- The fork of a trailing caster under the nose of a wet-floor robot.
- Heights are above the floor with the caster pushed fully up; y runs backward from the swivel axis.
- Wheel: 24 mm diameter, 12 mm wide, centre at y 7, height 12. A 3 × 18 mm steel pin is fixed in it and turns with it.
- Stem: a 4 mm steel pin on the swivel axis, its lower end at height 25.5. It must not turn or pull out of the fork.
- A coil spring, 9 mm inside and 10.4 outside, pushes down with 4 N from the roof at 38.4 onto a seat at height 28.
- The upward stop is the end of an 8.2 mm boss round the stem, at height 33.2.
- The fork swivels endlessly in a well of about 23 mm radius.
- Load: up to 24 N at the wheel. Water, grit and hair; no greasing.
- 100,000 a year.

The wheel's pin turns in the fork without grease and in water, so the fork itself must be a bearing material. I choose acetal and mould it in one piece.

Two cheeks stand either side of the wheel with about 0.3 mm of room each. At the pin they are 2.3 mm thick, so the pressure is 24 / (2 × 3 × 2.3) = 1.7 MPa. They end 7.5 mm above the floor. The crown is 2.5 mm thick and clears the wheel by 1.5 mm.

An 8.6 mm hub rises from the crown to height 33. It centres the spring, meets the boss as the upward stop, and lengthens the stem's seat to 7.5 mm. The bore is 3.96 mm, a press fit on the 4 mm stem. The slot between the cheeks widens toward the floor, so it draws straight out of the mould; only the pin holes need slides.

The part in FreeCAD (millimetres):

```python
"""Nose fork."""

import math
import FreeCAD as App
import Part
from FreeCAD import Vector

WALL = 2.5
DRAFT = 0.6
LEAD_IN = 0.35
PIN_FREE = 3.1
NOSE_TRAIL = 7
NOSE_WHEEL = (24, 12)
FORK_Z = (25.5, 28, 33)
STEM_D = 4


def rect(x0, x1, y0, y1, z, grow=0):
    x0, x1, y0, y1 = x0 - grow, x1 + grow, y0 - grow, y1 + grow
    return Part.makePolygon([Vector(x0, y0, z), Vector(x1, y0, z), Vector(x1, y1, z), Vector(x0, y1, z), Vector(x0, y0, z)])


def prism(sides, start, end, draft=DRAFT, grow=0):
    taper = abs(end - start) * math.tan(math.radians(draft))
    return Part.makeLoft([rect(*sides, start, grow), rect(*sides, end, grow - taper)], True, True)


def lead_in(d, mouth, way):
    """A chamfer at the mouth of holes that run up (way 1) or down (-1)."""
    return Part.makeCone(d / 2 + LEAD_IN, d / 2 - 0.1, LEAD_IN + 0.1, Vector(0, 0, mouth), Vector(0, 0, way))


NOSE_AXLE = (NOSE_TRAIL, NOSE_WHEEL[0] / 2)

under, top, hub = FORK_Z
half = NOSE_WHEEL[1] / 2 + 0.3

part = prism((-half - WALL, half + WALL, -6, NOSE_TRAIL + 5), top, 7)

corners = [(-7, top), (-6, under - 2), (NOSE_TRAIL - 3, 7.5), (NOSE_TRAIL + 4.2, 7.5), (NOSE_TRAIL + 6, top)]
outline = Part.makePolygon([Vector(-10, y, z) for y, z in corners + corners[:1]])
side = Part.Face(outline).extrude(Vector(20, 0, 0))
tips = [e for e in side.Edges if abs(e.CenterOfMass.x) < 1e-3 and abs(e.CenterOfMass.z - 7.5) < 1e-3]
part = part.common(side.makeFillet(3, tips))

part = part.cut(prism((-half, half, -10, 20), under, 6, -DRAFT, -0.1))

hub_r = 8.6 / 2
part = part.fuse(Part.makeCone(hub_r, hub_r - (hub - top) * math.tan(math.radians(DRAFT)), hub - top, Vector(0, 0, top)))
part = part.removeSplitter()

part = part.cut(Part.makeCylinder((STEM_D - 0.04) / 2, hub - under, Vector(0, 0, under)))
part = part.cut(lead_in(STEM_D, hub, -1))
part = part.cut(Part.makeCylinder(PIN_FREE / 2, 20, Vector(-10, *NOSE_AXLE), Vector(1, 0, 0)))

result = part.removeSplitter()
Part.show(result)
```
